- Holds and guides the sliding blade of a cable tie tool; the user removes it to change the blade.
- Datum: top face of the plate that it hangs from, 1.8 mm thick, with a 4.5 mm square hole.
- Below the plate, in order: blade, 2.5 mm thick with a 4.5 mm wide slot and 0.1 mm of play; M4 washer, 0.8 mm; M4 lock nut, 5 mm high.
- Above the plate: a pawl swings over the screw, leaving 1.8 mm of height out to 4.5 mm from the axis. At rest no tool reaches in there.
- Load: the blade tips as it cuts and pulls the washer down with about 600 N.
- The washer must not jam the blade when the nut is set.
- Damp sites; 50,000 a year.

Since nothing can hold the head at rest, the neck has to stop the screw from turning. It is 4.2 mm square and keyed in the plate, so one spanner on the nut is enough. The same neck runs on through the slot and guides the blade on flat sides.

The neck is 3.8 mm long and ends 0.5 mm short of the blade's underside, so the washer bears on the blade and the nut can take up wear. Nothing on the screw stops the nut from clamping the blade, so the nut is run down until the washer touches, then turned back a seventh of a turn. At M4's 0.7 mm pitch that leaves the 0.1 mm of play, and the lock nut stays where it is set. The M4 thread starts just above the washer's lower face. At 10.5 mm under the head, the screw passes right through the lock nut's ring.

The head is 8 mm across and only 1.4 mm high, with a rounded rim, to stay under the pawl. On M4's 8.8 mm² stress area, 600 N is about 70 MPa, so C10C cold-heading steel is ample. It is headed, thread-rolled and zinc plated.

CAD program (FreeCAD, mm):

```python
"""Blade screw. Its square neck guides the blade and can't turn in the plate, so one spanner sets the nut."""

import FreeCAD as App
import Part
from FreeCAD import Vector

SHEET = 1.8
PIN_PLAY = 0.3  # of the neck in the plate's hole, with room for both coats
HEAD_D = 8
HEAD_H = 1.4
BLADE_T = 2.5
SCREW_HOLE, SQUARE_R, SCREW_HEAD_R = 4.5, 0.8, 0.9  # the plate's hole is square, and keys the screw's neck
SQUARE_W, SQUARE_L = SCREW_HOLE - PIN_PLAY, SHEET + BLADE_T - 0.5  # the neck ends short of the washer
THREAD_D = 4
SCREW_L = 10.5

head = Part.makeCylinder(HEAD_D / 2, HEAD_H)
head = head.makeFillet(SCREW_HEAD_R, [e for e in head.Edges if e.CenterOfMass.z > HEAD_H - 0.01])
neck = Part.makeBox(SQUARE_W, SQUARE_W, SQUARE_L, Vector(-SQUARE_W / 2, -SQUARE_W / 2, -SQUARE_L))
neck = neck.makeFillet(SQUARE_R, [e for e in neck.Edges if abs(e.tangentAt(e.FirstParameter).z) > 0.9])
thread = Part.makeCylinder(THREAD_D / 2, SCREW_L, Vector(0, 0, -SCREW_L))

result = head.fuse(neck).fuse(thread).removeSplitter()
Part.show(result)
```
